- Carrier for a buzzer that pupils fix on a rover's slotted deck.
- Datum: the buzzer's centre, x across, y to the rear.
- Two rubber pads, 17 mm in diameter, hold the board by its sides. Their screws sit in deck slots at x ±16, y 0.
- Each pad has a flat 4.4 mm from its screw, facing the board. The board's edge should press 1.2 mm into it.
- Buzzer: 12 mm in diameter, with pins 7.6 mm apart.
- Two single leads with 2.5 mm square plugs connect from opposite sides, on angled pins, and must clear the pads.
- Dry classrooms; 500 a year.

The pads decide the width. Their screws are 32 mm apart, and each flat reaches 4.4 − 1.2 = 3.2 mm once it is dented, so the board is 32 − 2 x 3.2 = 25.6 mm wide. It needs no mounting holes.

It is a 1.6 mm FR4 board, etched and drilled, with 2 mm corner radii. Four 1 mm holes take the buzzer's pins at x ±3.8 and one angled pin on each side at x ±7, y 12.5.

That line lies behind the pads. The plugs' near side is at y 11.25 and the pads end at y 8.5, so 2.75 mm stays free and a lead can be changed without loosening the board.

The board runs from y −8.5 to 15.5, which leaves 2.5 mm in front of the buzzer.

CAD program (FreeCAD, mm):

```python
"""Buzzer board."""

import FreeCAD as App
import Part
from FreeCAD import Vector

SLOT_PITCH = 16
PAD_FLAT = 4.4
PAD_BITE = 1.2
PAD_REACH = PAD_FLAT - PAD_BITE
PCB_T = 1.6
PIN_HOLE = 1
BOARD_CORNER = 2
BUZZER_BOARD_YS = (-8.5, 15.5)
BUZZER_BOARD_W = 2 * (SLOT_PITCH - PAD_REACH)
BUZZER_PITCH = 7.6
BUZZER_PIN_AT = (7, 12.5)
SIDES = (1, -1)

BUZZER_HEADERS = [(s * BUZZER_PIN_AT[0], BUZZER_PIN_AT[1]) for s in SIDES]
BUZZER_PINS = [(s * BUZZER_PITCH / 2, 0) for s in (-1, 1)]

board = Part.makeBox(
    BUZZER_BOARD_W,
    BUZZER_BOARD_YS[1] - BUZZER_BOARD_YS[0],
    PCB_T,
    Vector(-BUZZER_BOARD_W / 2, BUZZER_BOARD_YS[0], 0),
)
corners = [e for e in board.Edges if e.BoundBox.ZLength > PCB_T / 2]
board = board.makeFillet(BOARD_CORNER, corners)

holes = [
    Part.makeCylinder(PIN_HOLE / 2, PCB_T + 2, Vector(x, y, -1))
    for x, y in BUZZER_PINS + BUZZER_HEADERS
]
board = board.cut(holes)

result = board
Part.show(result)
```
